Needed: the upper housing of a steering servo, which closes the gear chamber and mounts the servo in a car. 100,000 a year. Sizes in mm; x from the middle, heights from the seam below.
- Lower case: outline 34.5 x 15.8; spigot 0.6 high, set in 0.92 and notched to a radius of 1.65 round each screw. Four 1.4 screws on 31.6 x 13 reach height 4.2.
- Mounting: a 2 thick flange from height 3.7, 4.3 holes on 42.6 x 8.2, open outward by 2.7. Room 53 long.
- Output, x = -8.2: bush 9.4 x 1.5, lower face at 10.75; 5.95 spline passes through. 30 N sideways. The horn starts at 13.6.
- Pins, 1.2: x = 1.2, tip at 12.1; x = 8.55, tip at 11.6. Their gears end at 10.55.
- Largest wheel: 13.5, x = -8.2, heights 3.4 to 6.9. A 12 wheel at x = 1.2 reaches 10.45.
- Stop the output's lug (radius 5.5, 2.2 wide, heights 6.9 to 9.5, toward -x at centre) at 95 degrees each way, against 56 N.
- Dust, damp, 0 to 40 °C.

The largest wheel leaves about 0.2 mm a side inside 0.9 mm walls, so the chamber follows the case's outline. PA6-GF30, injection moulded, gives stiff ears and lets one core form the chamber, the bush seat and both pin sockets, which keeps them in line.

The bush is pressed in from below against a lip. A flat roof at 12.6 mm would leave only 0.35 mm over the bush and 0.3 mm over the taller pin's socket. A teardrop boss 0.45 mm high covers both and still clears the horn.

Two ribs hang from the ceiling to meet the lug, each widened to 3.3 mm at its inner end, as a brace behind the face that the lug strikes. The screws form their threads in columns of 1.6 mm radius, with a lead-in. The ears are 2 mm thick and blend into the end walls with small fillets. A raised frame on the roof marks the place for a label.

The part in FreeCAD (millimetres):

```python
"""Top cover. Heights count from the underside of the whole servo: the seam below this part is UPPER_SEAM, at 16.8."""

import math
import FreeCAD as App
import Part
from FreeCAD import Vector

LENGTH, WIDTH, HEIGHT = 34.5, 15.8, 29.4  # length and width at the upper seam
CORNER_R, EDGE_CHAMFER, END_BEVEL = 1.2, 0.8, 2
LOWER_SEAM, UPPER_SEAM = 2.2, 16.8
DRAFT = 0.55
WALL = 0.9
CEILING_Z = 28.3
LEAD_IN = 0.3
END_FLOAT, GAP = 0.2, 0.3  # play along an axis, and room between wheels that pass
EAR_SPAN, EAR_Z, EAR_THICK, EAR_R, EAR_FILLETS = 48, 20.5, 2, 1.4, (0.3, 0.5)
MOUNT_PITCH, MOUNT_D, MOUNT_THROAT = (42.6, 8.2), 4.3, 2.7
BOSS_R, BOSS_TIP_R, BOSS_TIP_X, BOSS_HEIGHT = 6.6, 3.5, 1.4, 0.45
FRAME_SIZE, FRAME_WIDTH, FRAME_HEIGHT, FRAME_R = (8.7, 13.3), 0.5, 0.35, 1.1
LABEL_X = 9.7
SCREW_PITCH = (31.6, 13)
SCREW_CLEAR_D = 1.6
SCREW_PILOT_D = 1.25
SCREW_PILOT_DEPTH = 10
COLUMN_R = 1.6
OUTPUT_X = -8.2
OUTPUT_CENTRES = 9.4
TRAIN_CENTRES = 7.35
MIDDLE_X = OUTPUT_X + OUTPUT_CENTRES
OUTER_X = MIDDLE_X + TRAIN_CENTRES
STOP_ANGLE = 95
FIRST_FACE = 0.8
SECOND_FACE = 1.2
OUTPUT_FACE = 3.5
FIRST_Z, GEAR_TOP = 17.6, 27.35
SECOND_Z = FIRST_Z + FIRST_FACE + GAP
THIRD_Z = SECOND_Z + SECOND_FACE + GAP
THIRD_WHEEL_Z = THIRD_Z + OUTPUT_FACE + GAP
SOCKET_Z = GEAR_TOP + END_FLOAT
THRUST_D = 2.9
PIN_D = 1.2
PIN_LEAD_IN = 0.15
MIDDLE_PIN_Z, MIDDLE_PIN_LENGTH = 14.9, 14
OUTER_PIN_Z, OUTER_PIN_LENGTH = 20.4, 8
BUSH_D = 9.4
BUSH_LENGTH = 1.5
BUSH_PRESS = 0.1
BUSH_CHAMFER = 0.15
SPLINE_OPENING_D = 6.4
LUG_WIDTH = 2.2
STOP_R, STOP_THICK, STOP_BRACE = 4.8, 1.2, 3.3
Z_AXIS = Vector(0, 0, 1)


def set_in(height, taper=DRAFT):
    """How far a side leaning by taper degrees moves over a height."""
    return abs(height) * math.tan(math.radians(taper))


def lean(z):
    """How far the draft sets the case's sides in at height z. They swell toward the ears and toward the lower seam."""
    widest = EAR_Z if z >= UPPER_SEAM else LOWER_SEAM
    return (abs(z - widest) - abs(UPPER_SEAM - widest)) * math.tan(math.radians(DRAFT))


def plan(z, inset=0.0):
    """Length, width and corner radius of the case's outline at height z, set in by inset."""
    back = lean(z) + inset
    return LENGTH - 2 * back, WIDTH - 2 * back, CORNER_R - back


def rounded(length, width, radius, z, x=0.0):
    """Outline of a rounded rectangle centred on (x, 0) at height z."""
    a, b = length / 2 - radius, width / 2 - radius
    corners = [
        Part.makeCircle(radius, Vector(x + sx * a, sy * b, z), Z_AXIS, angle, angle + 90)
        for sx, sy, angle in ((1, 1, 0), (-1, 1, 90), (-1, -1, 180), (1, -1, 270))
    ]
    edges = []
    for i, corner in enumerate(corners):
        edges.append(Part.makeLine(corners[i - 1].Vertexes[-1].Point, corner.Vertexes[0].Point))
        edges.append(corner)
    return Part.Wire(edges)


def drafted(length, width, radius, z, height, taper=DRAFT, x=0.0):
    """A rounded rectangle drawn at z and raised by height, its sides leaning in by taper degrees."""
    back = set_in(height, taper)
    foot = rounded(length, width, radius, z, x)
    head = rounded(length - 2 * back, width - 2 * back, radius - back, z + height, x)
    return Part.makeLoft([foot, head], True, True)


def bevel_plane(inset=0.0):
    """Origin and normal of the bevel at the label end, facing out of the case."""
    normal = Vector(1, 0, 1).normalize()
    return Vector(LENGTH / 2 - lean(HEIGHT) - END_BEVEL, 0, HEIGHT) - normal * inset, normal


def trim(shape, origin, normal):
    """The shape without what lies beyond a plane."""
    beyond = Part.makeBox(100, 100, 50, Vector(-50, -50, 0))
    place = App.Placement(origin, App.Rotation(Z_AXIS, normal))
    return shape.cut(beyond.transformed(place.toMatrix()))


def grid(pitch):
    """Four points centred on the origin."""
    return [(sx * pitch[0] / 2, sy * pitch[1] / 2) for sx in (-1, 1) for sy in (-1, 1)]


def stop_outline(z, inset=0.0):
    """Outline of a stop rib and its brace, with the output axis at the origin."""
    near = -LUG_WIDTH / 2 - inset
    back = -LUG_WIDTH / 2 - STOP_THICK + inset
    brace = -LUG_WIDTH / 2 - STOP_BRACE + inset
    start, end = STOP_R + inset, STOP_R + WIDTH / 2 - inset
    brace_x = STOP_R + WALL - inset
    points = [(start, near), (start, brace), (brace_x, brace), (brace_x, back), (end, back), (end, near), (start, near)]
    return Part.makePolygon([Vector(x, y, z) for x, y in points])


def teardrop(z, inset=0.0):
    """Outline of the boss at height z."""
    slope = math.degrees(math.acos((BOSS_R - BOSS_TIP_R) / (BOSS_TIP_X - OUTPUT_X)))
    big = Part.makeCircle(BOSS_R - inset, Vector(OUTPUT_X, 0, z), Z_AXIS, slope, 360 - slope)
    small = Part.makeCircle(BOSS_TIP_R - inset, Vector(BOSS_TIP_X, 0, z), Z_AXIS, -slope, slope)
    return Part.Wire([
        big,
        Part.makeLine(big.Vertexes[-1].Point, small.Vertexes[0].Point),
        small,
        Part.makeLine(small.Vertexes[-1].Point, big.Vertexes[0].Point),
    ])


# gear chamber
chamber = drafted(*plan(UPPER_SEAM, WALL), UPPER_SEAM, CEILING_Z - UPPER_SEAM)
h = math.sqrt(0.5)  # half the diagonal of a 1 mm square
for side in (1, -1):
    y = side * (WIDTH / 2 - WALL)
    points = [(y - h, CEILING_Z), (y, CEILING_Z - h), (y + h, CEILING_Z), (y, CEILING_Z + h), (y - h, CEILING_Z)]
    square = Part.Face(Part.makePolygon([Vector(-LENGTH / 2, py, pz) for py, pz in points]))
    chamber = chamber.cut(square.extrude(Vector(LENGTH, 0, 0)))
x = WALL - LENGTH / 2
points = [(x - h, CEILING_Z), (x, CEILING_Z - h), (x + h, CEILING_Z), (x, CEILING_Z + h), (x - h, CEILING_Z)]
square = Part.Face(Part.makePolygon([Vector(px, -WIDTH / 2, pz) for px, pz in points]))
chamber = chamber.cut(square.extrude(Vector(0, WIDTH, 0)))
chamber = trim(chamber, *bevel_plane(WALL))
# Screw columns, bush housing and pin bosses
column_height = CEILING_Z - UPPER_SEAM
for x, y in grid(SCREW_PITCH):
    column = Part.makeCone(COLUMN_R, COLUMN_R + set_in(column_height), column_height, Vector(x, y, UPPER_SEAM))
    # the cone's seam edge faces the end wall, outside the chamber
    chamber = chamber.cut(column.rotated(Vector(x, y, 0), Z_AXIS, 180 if x < 0 else 0))
boss_depth = CEILING_Z - SOCKET_Z
for x, radius in (
    (OUTPUT_X, BUSH_D / 2 + WALL),
    (MIDDLE_X, THRUST_D / 2 + LEAD_IN),
    (OUTER_X, THRUST_D / 2 + LEAD_IN),
):
    boss = Part.makeCone(radius - set_in(boss_depth), radius, boss_depth, Vector(x, 0, SOCKET_Z))
    # the housing's seam edge lies inside a stop rib
    chamber = chamber.cut(boss.rotated(Vector(x, 0, 0), Z_AXIS, 160 - STOP_ANGLE))
# Two ribs that stop the output gear's lug, each braced from behind
stop = Part.makeLoft([stop_outline(THIRD_WHEEL_Z, set_in(CEILING_Z - THIRD_WHEEL_Z)), stop_outline(CEILING_Z)], True, True)
for side, rib in ((1, stop), (-1, stop.mirror(Vector(0, 0, 0), Vector(0, 1, 0)))):
    place = App.Placement(Vector(OUTPUT_X, 0, 0), App.Rotation(Z_AXIS, side * (180 - STOP_ANGLE)))
    chamber = chamber.cut(rib.transformed(place.toMatrix()))
chamber = chamber.removeSplitter()

ear_plan = drafted(EAR_SPAN, WIDTH - 2 * lean(EAR_Z), EAR_R, EAR_Z, HEIGHT)
ear_plan = ear_plan.fuse(ear_plan.mirror(Vector(0, 0, EAR_Z), Z_AXIS)).removeSplitter()

# Hood with its chamfered rim and the bevel at the label end
cover = drafted(*plan(EAR_Z), EAR_Z, HEIGHT - EAR_Z)
cover = cover.makeChamfer(EDGE_CHAMFER, [e for e in cover.Edges if e.CenterOfMass.z > HEIGHT - 0.01])
bevel_origin, bevel_normal = bevel_plane()
cover = trim(cover, bevel_origin, bevel_normal)
for side in (1, -1):
    rim = bevel_origin + Vector(0, side * (WIDTH / 2 - lean(HEIGHT) - EDGE_CHAMFER), 0)
    cover = trim(cover, rim, bevel_normal + Vector(0, side, 0))
# Skirt down to the seam
cover = cover.fuse(drafted(*plan(EAR_Z), EAR_Z, UPPER_SEAM - EAR_Z)).removeSplitter()
# Ears, blended into the end walls
ears = Part.makeBox(EAR_SPAN + 2, WIDTH + 2, EAR_THICK, Vector(-EAR_SPAN / 2 - 1, -WIDTH / 2 - 1, EAR_Z))
cover = cover.fuse(ears).removeSplitter()
for z, radius in zip((EAR_Z, EAR_Z + EAR_THICK), EAR_FILLETS):
    roots = [
        e for e in cover.Edges
        if abs(e.CenterOfMass.z - z) < 0.01
        and abs(e.CenterOfMass.x) < LENGTH / 2 + 0.5
        and abs(e.CenterOfMass.y) < WIDTH / 2 + 0.5
    ]
    cover = cover.makeFillet(radius, roots)
cover = cover.common(ear_plan).removeSplitter()
for x, y in grid(MOUNT_PITCH):
    cover = cover.cut(Part.makeCylinder(MOUNT_D / 2, EAR_THICK, Vector(x, y, EAR_Z)))
throat = EAR_SPAN - MOUNT_PITCH[0]
for x, y in grid((EAR_SPAN, MOUNT_PITCH[1])):
    cover = cover.cut(Part.makeBox(throat, MOUNT_THROAT, EAR_THICK, Vector(x - throat / 2, y - MOUNT_THROAT / 2, EAR_Z)))
# Teardrop boss, and the frame round the label
boss = Part.makeLoft([teardrop(HEIGHT), teardrop(HEIGHT + BOSS_HEIGHT, set_in(BOSS_HEIGHT, 3))], True, True)
frame = drafted(*FRAME_SIZE, FRAME_R, HEIGHT, FRAME_HEIGHT, 3, LABEL_X)
window = [side - 2 * FRAME_WIDTH for side in FRAME_SIZE]
frame = frame.cut(drafted(*window, FRAME_R - FRAME_WIDTH, HEIGHT, FRAME_HEIGHT, -3, LABEL_X))
cover = cover.fuse(boss).fuse(frame).removeSplitter()
cover = cover.cut(chamber)
# Opening for the spline, and the bush's seat under it
seat_r = (BUSH_D - BUSH_PRESS) / 2
seat = Vector(OUTPUT_X, 0, SOCKET_Z)
cover = cover.cut(Part.makeCylinder(seat_r, BUSH_LENGTH, seat))
cover = cover.cut(Part.makeCone(seat_r + BUSH_PRESS, seat_r, BUSH_CHAMFER, seat))
cover = cover.cut(Part.makeCylinder(SPLINE_OPENING_D / 2, HEIGHT, seat))
# Pin sockets and screw pilots, each with a lead-in
for x, pin_top in ((MIDDLE_X, MIDDLE_PIN_Z + MIDDLE_PIN_LENGTH), (OUTER_X, OUTER_PIN_Z + OUTER_PIN_LENGTH)):
    socket = Vector(x, 0, SOCKET_Z)
    cover = cover.cut(Part.makeCylinder(PIN_D / 2, pin_top + END_FLOAT - SOCKET_Z, socket))
    cover = cover.cut(Part.makeCone(PIN_D / 2 + PIN_LEAD_IN, PIN_D / 2, PIN_LEAD_IN, socket))
for x, y in grid(SCREW_PITCH):
    pilot = Vector(x, y, UPPER_SEAM)
    cover = cover.cut(Part.makeCone(SCREW_PILOT_D / 2, SCREW_PILOT_D / 2 - set_in(SCREW_PILOT_DEPTH), SCREW_PILOT_DEPTH, pilot))
    cover = cover.cut(Part.makeCone(SCREW_CLEAR_D / 2, SCREW_PILOT_D / 2 - 0.05, LEAD_IN, pilot))

result = cover.removeSplitter()
Part.show(result)
```
